The battery bay of a robot has a cover that swings down on two hinges, one at each end. This part is the fixed half of a hinge. The datum is the hinge pin's axis, which is level.

- Pin: 4 mm, pressed into the cover's end and projecting 9 mm from it.
- The pin's axis is 6 mm in front of the hull's flat nose.
- The nose has two M4 threads, 9 and 17 mm above the axis, 11 mm deep.
- Beside the cover's end, the flat of the nose is 11 mm wide. Beyond that it is cut away.
- The hull's underside is 7 mm below the axis; stay above it.
- A 10 kg battery drawer slides out over the open cover, so each hinge may bear 50 N.
- Mud and grit; opened daily.
- 200 a year.

Space decides the size, since 50 N asks for very little. Of the 11 mm beside the cover, the block takes 9 mm, with 0.3 mm of running gap. That is enough for the 7 mm heads of two M4 screws, and it uses nearly all of the pin's length.

It is 12 mm deep, so the pin lies in the middle with 4 mm of metal before and behind it. The block ends 4.5 mm below the axis, which leaves 2.45 mm under the hole. The drawer's 50 N shears two such strips, 9 mm wide: about 1 MPa. The top is 6 mm above the upper screw.

The hole is 4.1 mm, drilled in a jig so that both hinges line up, and its slight play lets grit out. I mill the blocks from 7075, which wears better than a softer alloy where the steel pin turns.

CAD program (build123d, mm):

```python
"""Hinge block. The pin's axis runs along x at y = -314, z = 67; z points up, and the block's back lies on the nose at y = -308."""

from build123d import *

def grid(us, vs):
    return [(u, v) for u in us for v in vs]


CLEAR = {2: 2.4, 2.5: 2.9, 3: 3.4, 4: 4.5, 5: 5.5, 6: 6.6, 8: 9, 10: 11}  # ISO 273
NOSE_Y = -308
DOOR_Z = (62.5, 168)
HINGE_Y, HINGE_Z, HINGE_W, HINGE_SCREWS_Z = NOSE_Y - 6, DOOR_Z[0] + 4.5, 9, (76, 84)
ADD = Mode.ADD
CUT = Mode.SUBTRACT
CENTRE = [(0, 0)]


def rect(us, vs, radius=0):
    """A rectangle between two pairs of limits."""
    with BuildSketch() as sketch:
        with Locations((sum(us) / 2, sum(vs) / 2)):
            Rectangle(abs(us[1] - us[0]), abs(vs[1] - vs[0]))
        if radius:
            fillet(sketch.vertices(), radius)
    return sketch.sketch


def discs(diameter, centres=CENTRE):
    with BuildSketch() as sketch:
        with Locations(*centres):
            Circle(diameter / 2)
    return sketch.sketch


def pad(axis, sketch, start, end, mode=ADD):
    """Extrudes a sketch from start to end along X (sketch in y, z), Y (x, z) or Z (x, y)."""
    plane = {"X": Plane.YZ.offset(start), "Y": Plane.XZ.offset(-start), "Z": Plane.XY.offset(start)}[axis]
    extrude(plane * sketch, amount=end - start, dir=getattr(Axis, axis).direction, mode=mode)


def holes(axis, diameter, centres, start, end):
    pad(axis, discs(diameter, centres), start, end, CUT)


with BuildPart() as part:
    pad("Y", rect((-HINGE_W / 2, HINGE_W / 2), (DOOR_Z[0], HINGE_SCREWS_Z[1] + 6)), NOSE_Y - 12, NOSE_Y)
    holes("X", 4.1, [(HINGE_Y, HINGE_Z)], -HINGE_W, HINGE_W)
    holes("Y", CLEAR[4], grid([0], HINGE_SCREWS_Z), NOSE_Y - 12, NOSE_Y)

result = part.part
```
